Each rear wheel of a robotic mower turns on a standing axle, held by a bracket under the plastic tail. One bracket must serve both sides.

- Datum: the mower's centreline at axle height; x outward, y along the mower, z up, in mm.
- Tail: a flat shelf at z 5.5, free from x 41 outward and 47 wide. It ends at the tail's side, which slants from x 83 at the shelf's front to x 70 at its rear; outside that, the room above z 5.5 is free too. 4.2 screws go up at x 47.5 and 67, y ±16. Two cones, 7 across at the tip, 4.5 long and tapered by 3° a side, hang down at x 57.25, y ±16.
- Axle: 12 across with a flat on top, 5 above its centre, held from x 93 to 121. A cap closes it from below with four M4 screws at x 98 and 116, y ±11.5.
- The hub turns from x 125 outward; the wheel's middle is at x 181.
- Loads there: 270 N upward off a step, and 7 N m about the axle.
- The motor's lead, with a plug 13 across, goes from the axle's end up a hole at x 58.
- Wet grass; 100,000 a year.

With 270 N acting 60 mm beyond the clamp and a plug to be passed through the middle, the neck between shelf and clamp decides the design. It is die-cast in A380, then tapped and powder coated.

A 5 mm plate lies on the shelf. Its two sockets fit the cones, which take the wheel's thrust off the screws. From there a slot 13.8 mm wide lets the plug through. Beside it run two ribs, 9 mm deep below the axle's centre.

The ribs have to end before the cap. There the neck has risen to z 10 and is 30 mm wide, which leaves two bars of about 7.6 x 9.5 mm. With the wheel's middle 90.5 mm away they see 270 x 90.5 / 230 = 106 MPa, so ramps with a radius of 5 mm keep the change of section gentle.

The axle's groove has a flat roof that keys it against the 7 N m. The shape is symmetrical fore and aft, so turned round it fits the other side.

The model, in build123d:

```python
"""Rear bracket. Carries a rear axle from a shelf in the tail, on two dowels; the motor's lead and plug pass between its two ribs. Where these run out before the cap, the neck has risen to the clamp's top."""

import math
from build123d import *

WHEEL_R = 85
REAR_X = 181
SMALL, MEDIUM, LARGE = 2.9, 3.5, 4.2  # thread-forming screws
CLEAR = {SMALL: 3.3, MEDIUM: 4, LARGE: 4.8, 3: 3.4, 4: 4.5}
CLAMP_IN, CLAMP_L, CLAMP_GAP, CLAMP_TOP, CLAMP_SCREWS = -88, 28, 0.5, 10, [(5, 11.5), (5, -11.5), (23, 11.5), (23, -11.5)]
BRACKET_SCREWS, BRACKET_DOWELS, DOWEL_D = [(47.5, 16), (47.5, -16), (67, 16), (67, -16)], [(57.25, 16), (57.25, -16)], 7
BRACKET_NECK_W, BRACKET_RIB_H, BRACKET_FILLET = 15, 9, 5  # the rear bracket: half width of its neck, depth of its ribs, and the radius at their ramps
BRACKET_RISE, BRACKET_RUN_OUT = (85, 89), (84, 90.5)  # where its neck rises to the clamp's top, and where its ribs run out before the cap
SHELF_X = 40.6
SHELF_Y = 23.5
SHELF_Z = 90.5
AXLE_D = 12
AXLE_FLAT = 5


def rise(degrees):
    return math.tan(math.radians(degrees))


def oblong(x0, x1, y0, y1, r=0):
    return [(x1, y0, r), (x1, y1, r), (x0, y1, r), (x0, y0, r)]


def outline(corners, inset=0.0, z=0.0):
    """A closed wire through corners (x, y) or (x, y, radius), moved inward by inset."""
    points = [Vector(c[0], c[1], z) for c in corners]
    hand = math.copysign(1, sum(a.X * b.Y - b.X * a.Y for a, b in zip(points, points[1:] + points[:1])))
    bends = []
    for k, (point, corner) in enumerate(zip(points, corners)):
        come, go = (point - points[k - 1]).normalized(), (points[(k + 1) % len(points)] - point).normalized()
        turn = math.atan2(come.cross(go).Z, come.dot(go)) * hand
        inward = Vector(0, 0, hand).cross(come + go).normalized()
        point += inward * (inset / math.cos(turn / 2))
        r = max(corner[2] - math.copysign(1, turn) * inset, 0.3) if len(corner) > 2 and corner[2] else 0
        back = r * abs(math.tan(turn / 2))
        bends.append((point - come * back, point + inward * math.copysign(r / math.cos(turn / 2) - r, turn), point + go * back))
    edges = []
    for (start, middle, end), following in zip(bends, bends[1:] + bends[:1]):
        if (end - start).length > 1e-6:
            edges.append(Edge.make_three_point_arc(start, middle, end))
        edges.append(Edge.make_line(end, following[0]))
    return Wire(edges)


def prism(corners, z0, z1, inset=0.0, draft=1.0):
    """An outline drawn at z0 and extruded to z1; it narrows on the way by the draft, or widens if that is negative."""
    if not draft:
        return Solid.extrude(Face(outline(corners, inset, z0)), (0, 0, z1 - z0))
    return Solid.make_loft([outline(corners, inset, z0), outline(corners, inset + abs(z1 - z0) * rise(draft), z1)], ruled=True)


def post(x, y, root, tip, d, draft=1.0):
    """An upright boss or core pin, d across at its tip and thicker at its root."""
    seat = Plane((x, y, root), x_dir=(1, 0, 0), z_dir=(0, 0, tip - root))
    if not draft:
        return Solid.make_cylinder(d / 2, abs(tip - root), seat)
    return Solid.make_cone(d / 2 + abs(tip - root) * rise(draft), d / 2, abs(tip - root), seat)


def drilled(x, y, top, bottom, d):
    return post(x, y, top, bottom, d, 0)


def along(profile, y0, y1, inset=0.0, draft=0.0):
    """A front view (x, z) extruded from y0 to y1."""
    return Plane.XZ * prism(profile, -y0, -y1, inset, draft)


def cut(*shapes):
    add(list(shapes), mode=Mode.SUBTRACT)


def facing(origin, way):
    """A place whose z points the given way."""
    return Location(Plane(origin, z_dir=way))


def bracket_dowel(x, y, top, play=0.0):
    """A cone that hangs from the shelf into the rear bracket, and takes the wheel's thrust off the screws."""
    return post(x, y, top, top - 4.5 - 10 * play, DOWEL_D + play, 3)


def axle_axis(x):
    return facing((x, 0, 0), (1, 0, 0))


def clamp_half(x, boss):
    """The upper half of an axle clamp from x outward, round an axle at z = 0: a saddle, a flange and four bosses."""
    saddle = axle_axis(x) * Solid.make_cylinder(10, CLAMP_L) & prism(oblong(x, x + CLAMP_L, -12, 12), CLAMP_GAP, 11, 0.1, 2)
    flange = prism(oblong(x, x + CLAMP_L, -16.5, 16.5, 5), CLAMP_GAP, CLAMP_GAP + 4, draft=2.5)
    return [saddle, flange, *[post(x + u, y, CLAMP_GAP + 1, boss, 8.6, 2) for u, y in CLAMP_SCREWS]]


def axle_groove(x, flat):
    """The axle's seat; with flat it keys the axle against the motor's torque."""
    return axle_axis(x - 1) * Solid.make_cylinder(AXLE_D / 2, CLAMP_L + 2) & prism(oblong(x - 0.9, x + CLAMP_L + 0.9, -8, 8), -1, AXLE_FLAT if flat else 8, draft=4)


def clamp_threads(x):
    return [drilled(x + u, y, CLAMP_GAP - 1, CLAMP_TOP, 4) for u, y in CLAMP_SCREWS]


machined = True

x, top = REAR_X + CLAMP_IN, SHELF_Z - WHEEL_R
end = x + CLAMP_SCREWS[0][0]
plate = oblong(SHELF_X + 1, 80, 1.5 - SHELF_Y, SHELF_Y - 1.5, 5)
sides = (9.6, -9.6)
under = [(SHELF_X, -BRACKET_RIB_H), (BRACKET_RUN_OUT[0], -BRACKET_RIB_H, BRACKET_FILLET), (BRACKET_RUN_OUT[1], CLAMP_GAP, BRACKET_FILLET), (end + 1, CLAMP_GAP)]
over = [(SHELF_X, top), (BRACKET_RISE[0], top, BRACKET_FILLET), (BRACKET_RISE[1], CLAMP_TOP), (end + 1, CLAMP_TOP)]
profile = along(under + over[::-1], -SHELF_Y, SHELF_Y)
with BuildPart() as bracket:
    add([prism(plate, CLAMP_GAP, top, draft=2.5), *clamp_half(x, CLAMP_TOP)])
    add(prism(oblong(76, end, -BRACKET_NECK_W, BRACKET_NECK_W), CLAMP_GAP, CLAMP_TOP + 1, draft=2.5) & profile)
    add([prism(oblong(SHELF_X + 3, end, y - 2.2, y + 2.2), CLAMP_GAP, -BRACKET_RIB_H - 1, draft=2.5) & profile for y in sides])
    cut(
        axle_groove(x, True),
        prism(oblong(50, x + 0.3, -6.9, 6.9), CLAMP_GAP, CLAMP_TOP, draft=-3),
        *[post(u, y, top + 1, 0, CLEAR[LARGE] - 0.2, 3) for u, y in BRACKET_SCREWS],
        *[bracket_dowel(u, y, top, 0.08) for u, y in BRACKET_DOWELS],
    )
    if machined:
        cut(*clamp_threads(x))

result = bracket.part
```
